Each face of a bending polymer muscle in a small robot needs one of these to bring in 0.11 A at 3 V. It lies between the muscle's bar, 3 mm wide, and a plastic jaw whose wings are 15 mm long and 3 mm wide, with a bed 0.15 mm deep. Two insulating sleeves of 1.5 mm pass through, 6 mm either side of the centre, and locate it. The nuts of the terminal screws inside them reach 7.75 mm from the centre. Above its face on the muscle there is 4.8 mm of height before the next muscle's space begins. A flexible 0.45 mm lead must be soldered on before assembly, because heat ruins the muscle, and the lead moves as the robot walks. The muscle is swollen with an ionic liquid. The yearly quantity is 120.

Because the lead goes on before assembly, the contact needs a solder point outside the jaw and clear of the nut, so that both still go on. A tab 1.6 mm wide bends up at one end, with its inner face 8.55 mm from the centre, 0.8 mm outside the nut. Its tip stands 4.6 mm high, within the height allowed.

The tab has two 0.6 mm eyes. The lead threads through the upper one and is soldered in the lower one, so movement pulls on the wire's loop and not on the joint.

The flat is 15 × 3 mm, backed over its full area by the jaw, so 0.15 mm brass is enough and fits the bed. Its 1.7 mm holes clear the sleeves by 0.2 mm. The outline is laser-cut, which needs no die for 120 a year, then bent and tumbled. Gold plating keeps the ionic liquid off the brass.

The model, in CadQuery:

```python
"""Contact. Its lead is soldered to the tab before the muscle is clamped, so that no iron comes near a muscle."""

import cadquery as cq

PLAY = 0.2                          # of a sleeve in its hole, on the diameter
BAR_W = 3
FINGER_X = 6
CONTACT_T, TAB_W, TAB_X, TAB_R = 0.15, 1.6, 8.7, 0.3      # the tab stands up beside the terminal screw
TAB_EYE, SOLDER_Z, GRIP_Z = 0.6, 2.5, 3.8     # a lead goes through the upper eye, and is soldered in the lower
INSULATOR_D = 1.5
BAR_HOLE = INSULATOR_D + PLAY


def across_x(x):
    """Sketch plane at x, with Y and Z as its axes."""
    return cq.Workplane("YZ", origin=(x, 0, 0))


def bar_holes():
    """For the two insulating sleeves, alike in the muscle's bar and in its contacts."""
    return cq.Workplane("XY").rarray(2 * FINGER_X, 1, 2, 1).circle(BAR_HOLE / 2)


bend = TAB_R + CONTACT_T
contact = (
    cq.Workplane("XZ")
    .moveTo(FINGER_X, 0)
    .lineTo(TAB_X - bend, 0)
    .tangentArcPoint((TAB_X, bend), relative=False)
    .lineTo(TAB_X, GRIP_Z)
    .lineTo(TAB_X - CONTACT_T, GRIP_Z)
    .lineTo(TAB_X - CONTACT_T, bend)
    .tangentArcPoint((TAB_X - bend, CONTACT_T), relative=False)
    .lineTo(FINGER_X, CONTACT_T)
    .close()
    .extrude(TAB_W / 2, both=True)
)
contact = contact.union(across_x(TAB_X).center(0, GRIP_Z).circle(TAB_W / 2).extrude(-CONTACT_T))
contact = contact.cut(
    across_x(TAB_X).pushPoints([(0, SOLDER_Z), (0, GRIP_Z)]).circle(TAB_EYE / 2).extrude(-CONTACT_T)
)
contact = contact.union(cq.Workplane("XY").slot2D(2 * FINGER_X + BAR_W, BAR_W).extrude(CONTACT_T))
contact = contact.cut(bar_holes().extrude(CONTACT_T))

result = contact
```
